On four axes of a robot, a fitter needs a mark by which to find zero with a dial gauge. This small part is that mark. It sits in a reamed 5 H7 hole, 9 mm deep, in steel or cast aluminium. The gauge is held on the neighbouring link, and its 3 mm feeler slides across the mark as the axis creeps; the reading must turn at one clear point. The neighbour passes as little as 6 mm above the face round the hole, and must never touch. The mark's height must not depend on how deep the hole is. There is no load beyond the feeler's spring, but coolant reaches the part, and it must stay put for the robot's life. Four per robot, 1,200 a year.

A cone gives the feeler one lowest point, so the part is a pin with a drilled cone in its head. The cone is 5 mm wide at the mouth, so a 3 mm feeler still drops in when it is 1 mm off line. An ordinary 140° drill point makes it, about 1.2 mm deep.

The head is 8 mm across and 4 mm high. It leaves 2 mm under the passing neighbour, and its underside stops on the face round the hole, which fixes the cone's height. The shank is 8 mm long, 1 mm short of the hole's floor, and 0.03 mm over 5 mm for a press fit. A chamfer of 0.4 mm starts it straight.

Stainless 303 turns freely and resists coolant without plating, which would change the fit. The whole pin comes off the lathe in bar work.

CAD program (FreeCAD, mm):

```python
"""Notch pin."""

import math
import FreeCAD as App
import Part
from FreeCAD import Vector

DRILL_POINT = 140
PRESS = 0.03


def gauge_cone(spot, d=3):
    """The cone in whose bottom the dial gauge's feeler finds an axis's zero."""
    depth = 0.3
    point = d / 2 / math.tan(math.radians(DRILL_POINT / 2))
    bore = Part.makeCylinder(d / 2, depth, spot - Vector(0, 0, depth))
    tip = Part.makeCone(0, d / 2, point, spot - Vector(0, 0, depth + point))
    return bore.fuse(tip)


NOTCH_PIN_D = 5
NOTCH_PIN_L = 8
NOTCH_H = 4

shank = Part.makeCylinder((NOTCH_PIN_D + PRESS) / 2, NOTCH_PIN_L, Vector(0, 0, -NOTCH_PIN_L))
head = Part.makeCylinder(4, NOTCH_H)
piece = shank.fuse(head).removeSplitter()

ends = [e for e in piece.Edges if min(abs(e.CenterOfMass.z + NOTCH_PIN_L), abs(e.CenterOfMass.z - NOTCH_H)) < 1e-4]
piece = piece.makeChamfer(0.4, ends)

piece = piece.cut(gauge_cone(Vector(0, 0, NOTCH_H), 5))

result = piece
Part.show(result)
```
